The blade beam of our plate shear slides down against rollers. This part carries one lower roller on the inside of a side plate, and has to be fitted from outside while the roller is held in place. All distances run inward from the side plate's outer face. The plate is 50 mm thick with a 70 mm bore, and can be tapped around it; its edge comes within 67 mm of the axis. The roller is 65 mm wide and sits from 70 to 135 mm. Its bronze bush, for a 50 mm journal, reaches only from 75 to 135 mm. Allow the roller about 0.2 mm of play at each end. The worst cut, 330 kN at one end of the blade, puts a quarter of its force on the roller: 82 kN, square to the axis. Two per machine, 120 a year.

Because the roller hangs beyond the side plate, this is a cantilever. The load acts at the bush's middle, 35.2 mm from the journal's shoulder, and bends the 50 mm section to 82,000 × 35.2 / 12,230 = 236 MPa before the fillet's own concentration. S235 would yield there, so the pin is turned from quenched and tempered 42CrMo4. The fillet has a 5 mm radius, which fills the space that the shorter bush leaves. From the shoulder outward the shank is 70 mm thick. At the plate's inner face it sees 82,000 × 55 / 33,650 = 134 MPa; a 50 mm shank would see about 370. A flange of 128 mm, 25 mm thick, stays inside the plate's edge and takes six M12 screws on a 96 mm circle. At the inner end a groove for a circlip holds the roller, since nothing larger than the 50 mm journal could pass the roller's bush.

The model, in build123d:

```python
"""Roller pin. Its flange is the round cap on the side plate; the flange's seat, on the plate's outer face, is z = 0, and inward is -z.

OUTER (the plate's outer face) and ROLLER_X (the roller's inner end) are measured from the machine's middle.
"""

import math
from build123d import *

X, Y, Z = Vector(1, 0, 0), Vector(0, 1, 0), Vector(0, 0, 1)


def ring(count, circle, start=0, centre=(0, 0)):
    """Evenly spaced places on a pitch circle."""
    turns = [math.radians(start + 360 * k / count) for k in range(count)]
    return [(centre[0] + circle / 2 * math.cos(t), centre[1] + circle / 2 * math.sin(t)) for t in turns]


OUTER = 1500
LOW_PIN_D = 50
LOW_SHANK_D = 70
LOW_PIN_R = 5  # at the pin's shoulder, beyond the bush's end: 82 kN on one roller make 390 MPa there
LOW_CAP_D, LOW_CAP_T, LOW_CAP_SCREWS = 128, 25, ring(6, 96, -10)
ROLLER_X = 1365
ROLLER_W = 65
CLIP_D, CLIP_AT = 47, (ROLLER_X - 2.35 - OUTER, ROLLER_X - 0.2 - OUTER)  # groove for DIN 471 50
CLEAR = {3: 3.4, 4: 4.5, 5: 5.5, 6: 6.6, 8: 9, 10: 11, 12: 13.5, 16: 17.5, 20: 22}
UPRIGHT = (Align.CENTER, Align.CENTER, Align.MIN)
CUT = Mode.SUBTRACT


def toward(at, way, across=None):
    """A place whose z points along way, and its x along across."""
    way = Vector(way).normalized()
    across = across or (Y if abs(way.X) > 0.9 else X - way * way.X)
    return Plane(at, x_dir=across, z_dir=way).location


def outline(plane, points):
    """A closed sketch through points (u, v); a third number rounds that corner."""
    spots, turns = [Vector(*p[:2]) for p in points], []
    for k, p in enumerate(points):
        here = spots[k]
        back, on = (spots[k - 1] - here).normalized(), (spots[(k + 1) % len(spots)] - here).normalized()
        if len(p) == 3:
            half = math.radians(back.get_angle(on)) / 2
            reach = p[2] / math.tan(half)
            turns.append((here + back * reach, here + (back + on).normalized() * (p[2] / math.sin(half) - p[2]), here + on * reach))
        else:
            turns.append((here,))
    with BuildSketch(plane) as sketch:
        with BuildLine():
            for k, turn in enumerate(turns):
                if (turn[0] - turns[k - 1][-1]).length > 1e-6:
                    Line(turns[k - 1][-1], turn[0])
                if len(turn) == 3:
                    ThreePointArc(*turn)
        make_face()
    return sketch.sketch


def turned(points, mode=Mode.ADD):
    """Revolves a half section (radius, height) about z."""
    revolve(outline(Plane.XZ, points), Axis.Z, mode=mode)


def boss(places, way, diameter, length, mode=Mode.ADD):
    with Locations(*[toward(at, way) for at in places]):
        Cylinder(diameter / 2, length, align=UPRIGHT, mode=mode)


def drill(places, way, diameter, depth):
    boss(places, way, diameter, depth, CUT)


def groove(inner, outer, start, end):
    turned([(inner / 2, start), (outer / 2, start), (outer / 2, end), (inner / 2, end)], CUT)


def on_plane(z, places):
    return [(x, y, z) for x, y in places]


shoulder, ring_at = ROLLER_X + ROLLER_W + 0.2 - OUTER, CLIP_AT[1]
pin, shank = LOW_PIN_D / 2 - 0.03, LOW_SHANK_D / 2 - 0.01
with BuildPart() as stud:
    turned([(0, ring_at - 6), (pin - 1, ring_at - 6), (pin, ring_at - 5), (pin, shoulder, LOW_PIN_R), (shank - 1, shoulder), (shank, shoulder + 2), (shank, 0), (LOW_CAP_D / 2, 0),
            (LOW_CAP_D / 2, LOW_CAP_T - 2), (LOW_CAP_D / 2 - 2, LOW_CAP_T), (0, LOW_CAP_T)])
    groove(CLIP_D, LOW_PIN_D, *CLIP_AT)
    drill(on_plane(0, LOW_CAP_SCREWS), Z, CLEAR[12], LOW_CAP_T)

result = stud.part
```
